- Datum: x along travel from the robot's centre, y up from the glass, z inward from the belt's middle; mm.
- Half of a track drive's gear housing in a window-cleaning robot, and the belt's inner cheek. 100,000 a year.
- Other half: meets it at z 25; three 2.2 thread-forming screws at (−34.8, 6.2), (−34.8, 31.8) and (53.8, 31.8).
- Motor ⌀24.4 x 30.8 along x at y 20.06, z 25; face x 5. A plate screwed to its face, 0.91 thick, 22 along y and 24.8 along z, keeps it from turning and sliding. Its two ⌀1 wires go up through the chassis roof at x −27.5, z 25.
- ⌀3 gear pins at (15.7, 11.56) and (27.61, 15.2), ends z 12.5; gears start at z 16.5 and 17. Up to 70 N a pin, shared with the other half.
- ⌀5 output shaft passes at (42.5, 16.5); its gear starts at z 16.7.
- ⌀4 idler pin at (−42.5, 16.5), end z 15.5: 15 N along x at rest, up to 35 N when the drive pulls the belt round it, and 7 N along y; adjustable ±1 by an M2 screw at z 12.9.
- Pulleys reach z 10.3.
- Outer cheek joins at (±14, 16.5), z 3.
- Chassis: roof y 35; fixings x −46 and 60.3, z 19, y 28.
- Grease inside, water outside.

The gears mesh properly only if their pins keep their distance under 70 N, so the case is glass-filled nylon, moulded.

It parts from the other half at z 25, on the motor's axis. Motor and gears drop in from one side, and two 1.7 mm saddles hold the half of the motor that lies in the case. The pins stand in 3.04 mm holes, in bosses that end 0.2 mm short of the gears.

The floor is also the belt's cheek: 2 mm thick, from x −52 to 57, and 0.2 mm clear of the pulleys. At the idler's end a thicker pad has a slot for its pin. The slot lets it move 1 mm each way, and a channel leads the tension screw to it. Two bosses reach into the belt loop to z 3 and carry the outer cheek.

The top is flat, to seat against the chassis roof. Two ears take screws from below. One slide in the mould forms that flat and the holes in the ears.

The model, in CadQuery:

```python
"""Gear case."""

import math
import cadquery as cq

WALL = 2.0
DRAFT = 0.6
BIG_PILOT, BIG_CLEAR, BIG_BOSS = 2.3, 3.3, 6.0  # for 2.9 thread-forming screws
SMALL_PILOT = 1.7
SIDE = 216.0
WELL_Z = 35.0
BELT_PITCH = 5.0
RUN_TEETH = 17
AXLE_H = 16.5
AXLE_X = RUN_TEETH * BELT_PITCH / 2
DRIVE_AT, IDLER_AT = (AXLE_X, AXLE_H), (-AXLE_X, AXLE_H)
CHEEK = 10.5
CASE_FLOOR = CHEEK + WALL
CASE_SPLIT = 25.0
CASE_X, CASE_Y, CASE_WALL, CASE_R = (-38.0, 57.0), (3.0, WELL_Z), 1.8, 3.2
FRAME_HALF = 52.0
FINE_MODULE = 0.5
COARSE_MODULE = 0.6
WORM_TEETH, PINION_TEETH, WHEEL_TEETH = 22, 14, 36
WORM_PITCH_D = 6.0
MIDDLE_ANGLE, WORM_ANGLE = 185.0, 197.0
MESH_CLOSER = 0.05  # under load the gears give way on their pins


def polar(r, angle, about=(0, 0)):
    return (about[0] + r * math.cos(math.radians(angle)), about[1] + r * math.sin(math.radians(angle)))


MIDDLE_AT = polar(COARSE_MODULE * (PINION_TEETH + WHEEL_TEETH) / 2 - MESH_CLOSER, MIDDLE_ANGLE, DRIVE_AT)
WORM_WHEEL_AT = polar(FINE_MODULE * (PINION_TEETH + WHEEL_TEETH) / 2 - MESH_CLOSER, WORM_ANGLE, MIDDLE_AT)
MOTOR_H = WORM_WHEEL_AT[1] + (FINE_MODULE * WORM_TEETH + WORM_PITCH_D) / 2
WORM_WHEEL_Z, MIDDLE_Z, OUTPUT_Z = (16.5, 23.0, 27.0), (17.0, 21.0, 28.5), (16.7, 22.0, 28.5, 30.8)
END_PLAY = 0.2
MOTOR_FACE = 5.0
MOTOR_D = 24.4
MOTOR_L = 30.8
MOTOR_PLATE_T = 0.91
SHAFT_D = 5.0
GEAR_PIN_D = 3.0
GEAR_PIN_Z = 12.5
IDLER_PIN_D = 4.0
IDLER_PIN_L = 31.0
TAKE_UP = 1.0
TENSION_D = 2.0
TENSION_Z = 12.9
COVER_SCREWS = [(CASE_X[0] + CASE_R, CASE_Y[0] + CASE_R), (CASE_X[0] + CASE_R, CASE_Y[1] - CASE_R), (CASE_X[1] - CASE_R, CASE_Y[1] - CASE_R)]
FRAME_SCREWS, FRAME_SEAT = [(-14.0, AXLE_H), (14.0, AXLE_H)], 3.0
MOUNT_X, MOUNT_Y, MOUNT_Z = (-46.0, 60.3), (25.0, 28.0), 19.0
LEAD_X = -27.5


def span(size, middle=0.0):
    return (middle - size / 2, middle + size / 2)


def block(xs, ys, z0, z1, r=0.0, draft=DRAFT):
    """A rib, wall or pocket that narrows from z0 to z1."""
    outline = cq.Sketch().rect(abs(xs[1] - xs[0]), abs(ys[1] - ys[0]))
    if r:
        outline = outline.vertices().fillet(r)
    return cq.Workplane(origin=(sum(xs) / 2, sum(ys) / 2, z0)).placeSketch(outline).extrude(z1 - z0, taper=draft)


def turned(*points):
    """Revolves the section (radius, z) about z."""
    return cq.Workplane("XZ").polyline(points).close().revolve(360, (0, 0), (0, 1))


def post(d, z0, z1):
    """A round boss or cored hole, d across at z0, that narrows toward z1."""
    tip = d / 2 - abs(z1 - z0) * math.tan(math.radians(DRAFT))
    return turned((0, z0), (d / 2, z0), (tip, z1), (0, z1))


def core_pin(d, z0, z1, lead_in=0.3, draft=0.0):
    """The pin that forms a hole, flared at its mouth, z0."""
    tip = d / 2 - abs(z1 - z0) * math.tan(math.radians(draft))
    return turned((0, z0), (d / 2 + lead_in, z0), (d / 2, z0 + math.copysign(lead_in, z1 - z0)), (tip, z1), (0, z1))


def pilot(d, z0, z1):
    """The hole for a thread-forming screw, d across on the mean where the screw grips."""
    return core_pin(d + 0.08, z0, z1, 0.3, DRAFT)


def gear_room():
    """The inside of the gear case, less the three screw corners."""
    room = block(
        (CASE_X[0] + CASE_WALL, CASE_X[1] - CASE_WALL),
        (CASE_Y[0] + CASE_WALL, CASE_Y[1] - CASE_WALL),
        CASE_SPLIT, CASE_FLOOR, 1.5,
    )
    reach = 4.2
    for x, y in COVER_SCREWS:
        out_x, out_y = math.copysign(10, x), math.copysign(10, y - AXLE_H)
        xs = (x - math.copysign(reach, x), x + out_x)
        ys = (y - math.copysign(reach, out_y), y + out_y)
        room = room.cut(block(xs, ys, CASE_SPLIT, CASE_FLOOR, reach, draft=-DRAFT))
    return room


def motor_cradle(floor):
    """Two saddles for the motor and stops for its plate, from a floor to the split."""
    cradle = cq.Workplane()
    for x in (MOTOR_FACE - 0.95, MOTOR_FACE - MOTOR_L + 5):
        cradle = cradle.add(block(span(1.7, x), (CASE_Y[0] + 1, CASE_Y[1] - 1), floor, CASE_SPLIT - 0.3))
    motor = cq.Workplane("YZ", origin=(0, MOTOR_H, CASE_SPLIT)).circle(MOTOR_D / 2 + 0.05).extrude(MOTOR_L, both=True)
    cradle = cradle.combine().cut(motor)
    for side in (-1, 1):
        cradle = cradle.union(block(span(1.5, MOTOR_FACE + MOTOR_PLATE_T + 0.85), span(5, MOTOR_H + side * 7.5), floor, floor + 4))
    return cradle


def idler_seat():
    """The pad on a cheek that carries one end of the idler's pin."""
    return block((-FRAME_HALF, IDLER_AT[0] + 5), span(IDLER_PIN_D + 2 * WALL, AXLE_H), CASE_FLOOR, IDLER_PIN_L / 2)


def take_up():
    """The slot in which the pin slides, and the channel of the screw that draws it."""
    width = IDLER_PIN_D + 0.06
    slot = (
        cq.Workplane(origin=(*IDLER_AT, CHEEK))
        .slot2D(2 * TAKE_UP + width, width)
        .extrude(IDLER_PIN_L / 2 - CHEEK, taper=-DRAFT)
    )
    channel = block((-FRAME_HALF - 1, IDLER_AT[0]), span(TENSION_D + 0.3, AXLE_H), IDLER_PIN_L / 2, TENSION_Z - TENSION_D / 2 - 0.1)
    return slot.union(channel)


ear_draft = (MOUNT_Z - CASE_FLOOR) * math.tan(math.radians(DRAFT))
case = block(CASE_X, (CASE_Y[0], CASE_Y[1] + 0.3), CASE_FLOOR, CASE_SPLIT, CASE_R)
cheek = (
    block((-FRAME_HALF, CASE_X[1]), (CASE_Y[0], CASE_Y[1] + 0.3), CHEEK, CASE_FLOOR, draft=0)
    .edges("|Z and <X and <Y").fillet(8)
    .edges("|Z and (>X or >Y)").fillet(CASE_R)
)
case = case.union(cheek).cut(gear_room()).union(motor_cradle(CASE_FLOOR))
for xs in ((MOUNT_X[0] - 3.5, CASE_X[0] + 1), (CASE_X[1] - 1, MOUNT_X[1] + 3.2)):  # the ears
    case = case.union(block(xs, (MOUNT_Y[0] - ear_draft, MOUNT_Y[1] + ear_draft), CASE_FLOOR, MOUNT_Z + 3.5))
case = case.cut(block(span(SIDE), (CASE_Y[1], CASE_Y[1] + 1), 0, CASE_SPLIT, draft=0))  # the flat seat against the chassis roof

# The screw holes in the gear case's ears, run out to its top
mount_hole = post(BIG_CLEAR + 0.1, CASE_Y[1], MOUNT_Y[0] - 0.5).rotate((0, 0, 0), (1, 0, 0), -90)
for x in MOUNT_X:
    case = case.cut(mount_hole.translate((x, 0, MOUNT_Z)))

for (x, y), top in ((WORM_WHEEL_AT, WORM_WHEEL_Z[0]), (MIDDLE_AT, MIDDLE_Z[0])):
    case = case.union(post(6.2, CASE_FLOOR, top - END_PLAY).translate((x, y, 0)))
    case = case.cut(core_pin(GEAR_PIN_D + 0.04, top - END_PLAY, GEAR_PIN_Z - 0.1).translate((x, y, 0)))
case = case.union(post(9.0, CASE_FLOOR, OUTPUT_Z[0] - END_PLAY).translate((*DRIVE_AT, 0)))
case = case.cut(core_pin(SHAFT_D + 0.6, OUTPUT_Z[0] - END_PLAY, CHEEK).translate((*DRIVE_AT, 0)))
case = case.union(idler_seat()).cut(take_up())
for x, y in FRAME_SCREWS:
    case = case.union(post(BIG_BOSS, CHEEK, FRAME_SEAT).translate((x, y, 0)))
    case = case.cut(pilot(BIG_PILOT, FRAME_SEAT, CHEEK + 0.8).translate((x, y, 0)))
for x, y in COVER_SCREWS:
    case = case.cut(pilot(SMALL_PILOT, CASE_SPLIT, CASE_FLOOR + 0.5).translate((x, y, 0)))
case = case.cut(block(span(3.0, LEAD_X), span(6, CASE_Y[1] - 1), CASE_SPLIT, CASE_SPLIT - 1.8, draft=3))  # the motor's lead

result = case
```
